- The frame of a hair barrette's clasp: it hinges and latches an arm and anchors a bowed spring.
- Datum: centre of its back; x towards the hinge, z away from the hair.
- Cover: seat arched at 80 mm radius to x = ±18.0, then flats falling 13°. Pegs of 2.5 mm stand 10.3 mm out along the flats, with 5 mm heads underneath.
- Arm, hinge end: teeth 2.35 × 0.8 mm, tips 14.4 mm apart, heel 11.4 mm wide, axis at x 22.8, z −11.0.
- Arm, latched neck: 8.8 × 0.8 mm, underside at x −17.0, z −11.3; window 5 mm wide, 2.4 mm long.
- Spring: 0.3 × 2.4 mm, with feet that widen to 5.2 mm; eyes 1.5 mm wide behind 0.9 mm toe bars, which meet the flats at 50°. Toes rest 4.85 mm out and slide 2.5 mm further.
- Loads: 20 N opening the latch, 38 N pressing the neck inward, 50 N on the cover.
- Release by a pinch of at most 10 N, 3,000 times.
- Damp hair; 200,000 a year.

One piece has to be frame and spring at once, so it is C45 strip, 0.4 mm thick, formed soft in a progressive die, then hardened, polished and nickel plated.

Ears and finger tabs fold down from the flat ends, since the arch gives no straight bend line. The ears have 2.6 mm holes for teeth that measure 2.48 mm across corners.

Each tab carries a plate folded inward, ending in a hook. The barbs stand 6.0 mm apart and so overlap the 5 mm window by 0.5 mm a side. Stops 1.3 mm above the barbs take the inward press. The hooks' heads slope at 35° and gather an arm 0.7 mm off centre. Their inner edges are 2.6 mm apart, which lets the spring's stem in and makes them meet before the tabs are overbent.

A long opening in each flat takes the peg and lets the floor flex with the tabs. A 1.2 mm prong, raised 1 mm clear of the floor, points outward through each eye. The pinch force remains to be tested.

CAD program (FreeCAD, mm):

```python
"""Base.

The origin is on the back, where the arch meets the catch end's flat: x -18.0, z -2.05 from the brief's datum.
Here x runs outward along that flat, away from the hinge, and z is square to the flat.
"""

from math import cos, radians, sin, sqrt, tan
import FreeCAD as App
import Part
from FreeCAD import Vector

PEG_U = 10.3
PEG_D = 2.5
BASE_T, BASE_BEND, LEAN = 0.4, 0.8, 13
CROSS_BEND = 1  # prongs and hook plates bend along the grain of the strip
BASE_R, WEB_Y, END_U, END_CORNER, ROOT_R = 80, 4.1, 15, 2.5, 0.8  # arch, ends, and corners at the lugs' roots
OPENING_U, OPENING_W, SLIT_R = 0.6, 3.2, 0.45  # an opening for each prong and peg, which lets the floor flex with the tabs
PEG_PLAY, PEG_END_PLAY = 0.1, 0.3  # beside and beyond a peg, for the scatter between the two
RAMP_U, PRONG_TIP_U, PRONG_W, PRONG_GAP, PRONG_SLOPE = 2.9, 7.4, 1.2, 1, 45  # prongs point outward through the leaf's eyes
LUG_Y, LUG_DEPTH = 6.2, 7.6  # outer faces of ears and finger tabs; depth of pivot and dimples
EAR_U, EAR_SIDE_DEPTH, EAR_DEPTH, EAR_R, PIVOT_U, PIVOT_HOLE = 2, 8.8, 10, 2.2, 6.7, 2.6
TAB_U, TAB_W, DIMPLE_D, DIMPLE_H = 5.7, 5.4, 2.3, 0.35
PLATE_TOP_DEPTH, PLATE_LOW_DEPTH, PLATE_LAND, PLATE_R = 3.6, 7.1, 0.5, 0.45  # hook plates, folded in from the tabs, with a land each side of the fold
STOP_DEPTH, BARB_DEPTH, HOOK_DEPTH = 7.9, 9.2, 11.2  # the arm's neck lies between stop and barb
SHANK_DEPTH, HOOK_OUT_Y, BARB_Y, BARB_LAND, LEAD_IN = 6.6, 2.4, 3, 0.3, 35  # hooks; they gather an arm that is 0.7 off centre
PINCH = 7.5  # the hooks' tips meet when each tab has given so many degrees (12 N), twice what frees the arm
EDGE_R = 0.2  # usual corner of a punch
FOLD, PLATE_FOLD = BASE_BEND + BASE_T, CROSS_BEND + BASE_T
PLATE_Y = LUG_Y - PLATE_FOLD
EAR_ROOT, TAB_ROOT = (EAR_U, PIVOT_U + EAR_R), (TAB_U - TAB_W / 2, TAB_U + TAB_W / 2)
FOLD_U = TAB_ROOT[0] - PLATE_LAND
HOOK_U, PRONG_LIFT = FOLD_U - PLATE_FOLD, BASE_T + PRONG_GAP
X, Y, DOWN = Vector(1, 0, 0), Vector(0, 1, 0), Vector(0, 0, -1)
# The catch end lies at the origin; the hinge end is across the arch and faces the other way
BASE_CATCH_END = App.Placement()
BASE_HINGE_END = (App.Placement(Vector(0, 0, -BASE_R), App.Rotation(Y, -2 * LEAN))
                  * App.Placement(Vector(0, 0, 0), App.Rotation(Vector(0, 0, 1), 180))
                  * App.Placement(Vector(0, 0, BASE_R), App.Rotation()))


def on_end(end, u, depth, y=0):
    """A point on one of the base's flat ends."""
    return end.multVec(Vector(u, y, -depth))


def moved(shape, end):
    """A copy of a shape, moved to one of the base's ends."""
    shape = shape.copy()
    shape.Placement = end * shape.Placement
    return shape


def nearest_edge(shape, point):
    return min(shape.Edges, key=lambda edge: edge.CenterOfMass.distanceToPoint(point))


def rise(run, degrees):
    return run * tan(radians(degrees))


HOOK_IN_Y = rise(HOOK_DEPTH - EDGE_R - FOLD, PINCH)  # the leaf goes in between the hooks
EAR = [(EAR_U, 0, 0), (EAR_U, EAR_SIDE_DEPTH, 2 * EDGE_R), (PIVOT_U + EAR_R, EAR_DEPTH, EAR_R), (PIVOT_U + EAR_R, 0, 0)]
HOOK = [(PLATE_Y, PLATE_TOP_DEPTH, 0), (PLATE_Y - PLATE_LAND, PLATE_TOP_DEPTH, 2 * EDGE_R),
        (HOOK_IN_Y, SHANK_DEPTH, 2 * EDGE_R), (HOOK_IN_Y, HOOK_DEPTH, EDGE_R),
        (BARB_Y - rise(HOOK_DEPTH - BARB_DEPTH - BARB_LAND, LEAD_IN), HOOK_DEPTH, 2 * EDGE_R),
        (BARB_Y, BARB_DEPTH + BARB_LAND, EDGE_R), (BARB_Y, BARB_DEPTH, EDGE_R / 2), (HOOK_OUT_Y, BARB_DEPTH, EDGE_R / 2),
        (HOOK_OUT_Y, STOP_DEPTH, EDGE_R), (PLATE_Y - 2 * PLATE_LAND, STOP_DEPTH, 2 * EDGE_R),
        (PLATE_Y - PLATE_LAND, PLATE_LOW_DEPTH, 2 * EDGE_R), (PLATE_Y, PLATE_LOW_DEPTH, 0)]
OPENING = [(RAMP_U, PRONG_W / 2, 0), (OPENING_U, PRONG_W / 2, SLIT_R), (OPENING_U, OPENING_W / 2, SLIT_R),
           (PEG_U + PEG_D / 2 + PEG_END_PLAY, PEG_D / 2 + PEG_PLAY, PEG_D / 2)]
SECTION = [(BASE_T, LUG_Y - BASE_T, BASE_BEND), (HOOK_DEPTH, LUG_Y - BASE_T, 0), (HOOK_DEPTH, LUG_Y, 0),
           (0, LUG_Y, FOLD)]  # depth first


def outline(corners, x_dir, y_dir):
    """A face with rounded corners."""
    points = [x_dir * x + y_dir * y for x, y, _ in corners]
    rounds = []
    for i, point in enumerate(points):
        r = corners[i][2]
        back = (points[i - 1] - point).normalize()
        ahead = (points[(i + 1) % len(points)] - point).normalize()
        half = back.getAngle(ahead) / 2
        inward = (back + ahead).normalize()
        rounds.append((point + back * (r / tan(half)),
                       point + inward * (r / sin(half) - r),
                       point + ahead * (r / tan(half))))
    edges = []
    for i, (start, middle, end) in enumerate(rounds):
        edges.append(Part.LineSegment(rounds[i - 1][2], start).toShape())
        if corners[i][2]:
            edges.append(Part.Arc(start, middle, end).toShape())
    return Part.Face(Part.Wire(edges))


def both_sides(side, x_dir):
    return outline(side + [(x, -y, r) for x, y, r in side[::-1]], x_dir, Y)


def make_web():
    """Flat end, arch, flat end."""
    arch_end, tip, low_tip, low_arch_end = [
        on_end(BASE_HINGE_END, u, depth) for u, depth in ((0, 0), (END_U, 0), (END_U, BASE_T), (0, BASE_T))]
    crown, low_crown = [
        Vector(-r * sin(radians(LEAN)), 0, r * cos(radians(LEAN)) - BASE_R) for r in (BASE_R, BASE_R - BASE_T)]
    start, low_start = Vector(0, 0, 0), Vector(0, 0, -BASE_T)
    edges = [Part.Arc(start, crown, arch_end).toShape()]
    edges += Part.makePolygon([arch_end, tip, low_tip, low_arch_end]).Edges
    edges.append(Part.Arc(low_arch_end, low_crown, low_start).toShape())
    edges += Part.makePolygon([low_start, Vector(END_U, 0, -BASE_T), Vector(END_U, 0, 0), start]).Edges
    return Part.Face(Part.Wire(edges)).translated(Y * -WEB_Y).extrude(Y * (2 * WEB_Y))


def make_prong():
    """Root, ramp and finger."""
    ramp_end = RAMP_U + rise(PRONG_LIFT, 90 - PRONG_SLOPE)
    miter = rise(BASE_T / 2, PRONG_SLOPE / 2)
    side = [(OPENING_U, 0, 0), (RAMP_U + miter, 0, PLATE_FOLD), (ramp_end + miter, PRONG_LIFT, CROSS_BEND),
            (PRONG_TIP_U, PRONG_LIFT, 0), (PRONG_TIP_U, PRONG_LIFT + BASE_T, 0),
            (ramp_end - miter, PRONG_LIFT + BASE_T, PLATE_FOLD), (RAMP_U - miter, BASE_T, CROSS_BEND),
            (OPENING_U, BASE_T, 0)]
    return outline(side, X, DOWN).translated(Y * (-PRONG_W / 2)).extrude(Y * PRONG_W)


def lugs(side_view):
    """A pair of lugs, folded down from an end of the base and cut to their side view."""
    folded = both_sides(SECTION, DOWN).extrude(X * END_U)
    return folded.common(side_view.translated(Y * (-2 * LUG_Y)).extrude(Y * (4 * LUG_Y)))


def ears():
    """Two ears with holes for the arm's teeth."""
    hole = Part.makeCylinder(PIVOT_HOLE / 2, 4 * LUG_Y, Vector(PIVOT_U, -2 * LUG_Y, -LUG_DEPTH), Y)
    return lugs(outline(EAR, X, DOWN)).cut(hole)


def catch():
    """Two finger tabs, each with a dimple and a hook plate."""
    near, far = TAB_ROOT
    inset = PLATE_R * (1 - sqrt(0.5))  # from a corner's sides to the middle of its arc
    top = [Vector(far, 0, -LUG_DEPTH), Vector(far, 0, 0), Vector(near, 0, 0),
           Vector(near, 0, -(PLATE_TOP_DEPTH - PLATE_R))]
    plate = [Vector(near - PLATE_R, 0, -PLATE_TOP_DEPTH), Vector(FOLD_U, 0, -PLATE_TOP_DEPTH),
             Vector(FOLD_U, 0, -PLATE_LOW_DEPTH), Vector(near - PLATE_R, 0, -PLATE_LOW_DEPTH)]
    low = [Vector(near, 0, -(PLATE_LOW_DEPTH + PLATE_R)), Vector(near, 0, -LUG_DEPTH)]
    edges = Part.makePolygon(top).Edges
    edges.append(Part.Arc(top[-1], Vector(near - inset, 0, -(PLATE_TOP_DEPTH - inset)), plate[0]).toShape())
    edges += Part.makePolygon(plate).Edges
    edges.append(Part.Arc(plate[-1], Vector(near - inset, 0, -(PLATE_LOW_DEPTH + inset)), low[0]).toShape())
    edges.append(Part.LineSegment(low[0], low[1]).toShape())
    edges.append(Part.Arc(low[1], Vector(TAB_U, 0, -(LUG_DEPTH + TAB_W / 2)), top[0]).toShape())
    tabs = lugs(Part.Face(Part.Wire(edges)))

    for outward in (Y, Y * -1):
        centre = Vector(TAB_U, 0, -LUG_DEPTH) + outward * LUG_Y
        dimple = Part.makeCone(DIMPLE_D / 2 + DIMPLE_H, DIMPLE_D / 2, DIMPLE_H, centre, outward)
        hollow = dimple.translated(outward * -BASE_T)
        tabs = tabs.fuse(dimple).cut(hollow)

    centre = Vector(FOLD_U, PLATE_Y, -PLATE_LOW_DEPTH)
    height = PLATE_LOW_DEPTH - PLATE_TOP_DEPTH
    ring = Part.makeCylinder(PLATE_FOLD, height, centre).cut(Part.makeCylinder(CROSS_BEND, height, centre))
    fold = ring.common(Part.makeBox(TAB_W, TAB_W, height, centre - X * TAB_W))

    hook = outline(HOOK, Y, DOWN).translated(X * HOOK_U).extrude(X * BASE_T)

    for feature in (fold, hook):
        tabs = tabs.fuse(feature).fuse(feature.mirror(Vector(0, 0, 0), Y))
    return tabs.removeSplitter()


prong = make_prong()
opening = both_sides(OPENING, X).extrude(DOWN * BASE_T)

base = make_web()
corners = [nearest_edge(base, on_end(end, END_U, BASE_T / 2, y))
           for end in (BASE_HINGE_END, BASE_CATCH_END) for y in (WEB_Y, -WEB_Y)]
base = base.makeFillet(END_CORNER, corners)
base = base.fuse(moved(ears(), BASE_HINGE_END)).fuse(catch()).removeSplitter()
for end, root in ((BASE_HINGE_END, EAR_ROOT), (BASE_CATCH_END, TAB_ROOT)):
    base = base.cut(moved(opening, end)).fuse(moved(prong, end)).removeSplitter()
    corners = [nearest_edge(base, on_end(end, u, BASE_T / 2, y))
               for u in root for y in (WEB_Y, -WEB_Y)]
    base = base.makeFillet(ROOT_R, corners)

result = base
Part.show(result)
```
